Behind the panel of an easel's lid, a 20 x 10 mm mast must slide straight and be clamped by an M4 thumb screw that enters it from the back; this part guides the mast and takes the clamp. Its top end sits in a housing 36.2 mm wide and 3 mm deep, and from there the screw's centre travels from 91 to 298 mm, with stops at both ends; the rail at the lid's foot is 323 mm away. The screw clamps with about 300 N through a 16 mm washer, and washer and head add 4.7 mm behind the part, where a loose board may lie 22 mm from the panel when the lid is shut; 20,000 a year.

I use a beech channel with its open side glued to the panel, so the panel becomes the fourth wall and no lid piece is needed. The channel is 320 mm long, 36 mm wide and 16 mm high, run as strip and then slotted.

The track is 21 x 10.5 mm, 0.5 mm of play a side and in depth. Its side walls are 7.5 mm thick, which gives two long glue faces. The top end is glued into its housing too, but mainly locates the guide, as end grain glues poorly.

The 5.5 mm floor carries the clamp: the screw draws the mast against one face and the washer against the other. A slot 4.5 mm wide runs from 89 to 300 mm, so its ends meet the 4 mm screw at both limits.

Height is tight: 16 + 4.7 = 20.7 mm leaves 1.3 mm above a board.

The part in CadQuery (millimetres):

```python
"""Mast guide. A channel whose edges are glued to the panel. Its back lies on z = 0 and its top end at x = 0."""

import cadquery as cq

LENGTH = 340
WALL = 10
GROOVE = 3
SLOT_W = 4.5
MAST_W = 20
MAST_T = 10
MAST_IN = 67
MAST_OUT = 140
MAST_PLAY = 0.5
MAST_SCREW_Y = 102
GUIDE_L = 320
GUIDE_W = 36
GUIDE_T = 16
TRACK_W, TRACK_D = MAST_W + 2 * MAST_PLAY, MAST_T + MAST_PLAY
GUIDE_TOP = LENGTH - WALL + GROOVE
GUIDE_SLOT_L = MAST_IN + MAST_OUT + 4  # its ends meet the M4 screw
GUIDE_SLOT_X = GUIDE_TOP - MAST_SCREW_Y - (MAST_OUT - MAST_IN) / 2  # from the guide's top

# boards lie flat: grain along x, outer face on z = 0
guide = cq.Workplane("XY").box(GUIDE_L, GUIDE_W, GUIDE_T, centered=(False, True, False))

# A cut along the grain in a board's inner face.
track = (
    cq.Workplane("XY", origin=(0, 0, GUIDE_T - TRACK_D))
    .rect(2 * LENGTH, TRACK_W)
    .extrude(TRACK_D)
)

# Slots along the grain, from the face on z = 0.
slot = (
    cq.Workplane("XY")
    .center(GUIDE_SLOT_X, 0)
    .slot2D(GUIDE_SLOT_L, SLOT_W)
    .extrude(GUIDE_T)
)

result = guide.cut(track).cut(slot)
```
